Two flat cabinet doors meet in the middle with a 3 mm gap, and something must end their swing there and close the view through the notch that their top meeting corners, rounded to 35 mm, leave between them. It hangs under a rail 22 mm deep from front to back; the doors' backs shut 2.5 mm in front of that rail and their top edges lie 18 mm above its underside. Glasses pass below, so it may hang down 40 mm at most, and battens on the doors leave it 60 mm to either side of the middle; 400 are needed a year, for a dining room.

The doors strike this piece each time they shut, so it is solid acacia, planed, sawn and bored, and finished with the cabinet.

It is 27 mm thick on a 22 mm rail. Centred, its front stands 2.5 mm proud and meets the doors' backs exactly; the same step behind means it can't be fitted the wrong way round.

The notch reaches 17 mm below the rail and is only 12 mm wide there. At 96 mm wide and 34 mm high the stop covers it and still gives each door some 42 mm of bearing just under the rail. The lower corners are rounded to 30 mm, so no sharp corner hangs in the opening.

Two 8 mm dowels, 36 mm apart and 20 mm deep, hold it. Two keep it from turning when one door lands alone.

The part in OpenSCAD (millimetres):

```openscad
// Door stop.

$fn = 96;

FRAME = 22;
CLEAR = 2.5;
STOP_W = 96;
STOP_H = 34;
STOP_T = FRAME + 2 * CLEAR;
STOP_R = 30;
DOWEL = 8;
IN_EDGE = 20;
STOP_X = [-18, 18];

eps = 0.01;

// Front view, top edge on the x axis, both lower corners rounded
module stop_profile() {
    intersection() {
        translate([-STOP_W / 2, -STOP_H])
            square([STOP_W, STOP_H]);
        offset(r = STOP_R, $fn = 192)
            offset(delta = -STOP_R)
                translate([-STOP_W / 2, -STOP_H])
                    square([STOP_W, STOP_H + STOP_R]);
    }
}

difference() {
    rotate([90, 0, 0])
        linear_extrude(height = STOP_T, center = true)
            stop_profile();

    for (x = STOP_X)
        translate([x, 0, -IN_EDGE])
            cylinder(d = DOWEL, h = IN_EDGE + eps);
}
```
